Background: the fixed part of a small outrunner motor. It holds the bearings and stator and bolts to a quadcopter's arm. 20,000 a year.

Heights are from the mounting face, radii from the shaft axis.
- Four M3 screws from below, on circles of 16 mm (at 45° and 225°) and 19 mm (at 135° and 315°). They reach 4 mm above the face.
- Two bearings, 9 mm outside and 4 mm wide, at heights 0 to 4 and 16.7 to 20.7.
- Stator with an 11 mm bore, bonded on; it rests at height 6.7. Its coils hang down to 5.2.
- A steel ring, 27.9 mm outside, turns from height 5 upward.
- Three motor leads in a flat sleeve, 7.9 × 3.2 mm, leave at 180° along the arm and must not touch that ring.
- Rotor thrust of 8.5 N pulls the lower bearing upward. Cooling air should pass. For this the arm has 8 mm holes at 90° and 270° and an 8 mm recess, 1.2 mm deep, at 0°, all centred at radius 12.7 mm.

Both bearings must share one axis with the stator, so this is a turned part. Aluminium 6061-T6 is light, takes M3 threads and leads heat from the stator into the flange.

The bearing seats are 8.99 mm for a light press. Between them the bore narrows to 7.8 mm, which leaves a shoulder for each bearing; thrust pulls the lower one against its shoulder, not out of its seat. The tube is 10.94 mm outside, with 0.03 mm a side for adhesive, and a 12.4 mm step sets the stator's height.

The flange is 27.6 mm across and 4.5 mm thick. That gives the screws 4 mm of thread and leaves 0.5 mm under the turning ring. The leads drop through a window and leave by a tunnel 8 mm wide and 3.2 mm high, under the rim, so the rim itself shields them. Three 4.5 mm holes on the other sides let air in.

CAD program (FreeCAD, mm):

```python
"""Motor base."""

import math
import FreeCAD as App
import Part
from FreeCAD import Vector

MOTOR_HOLES = [(pitch / 2 * math.cos(math.radians(a)), pitch / 2 * math.sin(math.radians(a)))
               for pitch, a in ((16, 45), (19, 135), (16, 225), (19, 315))]  # standard 16 x 19 M3 motor face
BASE_D, BASE_H, BASE_CHAMFER = 27.6, 4.5, 1
TUBE_D, TUBE_H, TUBE_BORE, STATOR_SEAT_D = 11, 20.7, 7.8, 12.4
BASE_VENT_D, BASE_VENT_R = 4.5, 10
TUNNEL_W, TUNNEL_H, TUNNEL_X, TUNNEL_R = 8, 3.2, (-11.3, -7.3), 1.6  # the leads drop through a window and leave under the base's rim, which clamps their boot on the arm
BEARING_W = 4
BEARING_SEAT = 8.99
STACK_Z = 6.7
GLUE = 0.03
LEAD_IN = 0.3


def turned(points):
    """A solid of revolution about z from its half section (r, z)."""
    wire = Part.makePolygon([Vector(x, 0, z) for x, z in points + points[:1]])
    return Part.Face(wire).revolve(Vector(0, 0, 0), Vector(0, 0, 1), 360)


r, seat, edge = BASE_D / 2, BEARING_SEAT / 2, LEAD_IN
base = turned([(seat + edge, 0), (r - BASE_CHAMFER, 0), (r, BASE_CHAMFER), (r, BASE_H), (STATOR_SEAT_D / 2, BASE_H), (STATOR_SEAT_D / 2, STACK_Z),
               (TUBE_D / 2 - GLUE, STACK_Z), (TUBE_D / 2 - GLUE, TUBE_H - 0.3), (TUBE_D / 2 - GLUE - 0.3, TUBE_H), (seat + edge, TUBE_H), (seat, TUBE_H - edge),
               (seat, TUBE_H - BEARING_W), (TUBE_BORE / 2, TUBE_H - BEARING_W), (TUBE_BORE / 2, BEARING_W), (seat, BEARING_W), (seat, edge)])
for x, y in MOTOR_HOLES:
    base = base.cut(Part.makeCylinder(1.5, BASE_H, Vector(x, y, 0)))  # M3
for a in (-90, 0, 90):
    x, y = BASE_VENT_R * math.cos(math.radians(a)), BASE_VENT_R * math.sin(math.radians(a))
    base = base.cut(Part.makeCylinder(BASE_VENT_D / 2, BASE_H, Vector(x, y, 0)))
for length, height in ((r, TUNNEL_H), (TUNNEL_X[1] - TUNNEL_X[0], BASE_H)):  # tunnel and window for the leads
    box = Part.makeBox(length, TUNNEL_W, height, Vector(TUNNEL_X[1] - length, -TUNNEL_W / 2, 0))
    box = box.makeFillet(TUNNEL_R, [e for e in box.Edges if e.BoundBox.ZLength > height / 2])
    base = base.cut(box)

result = base.removeSplitter()
Part.show(result)
```
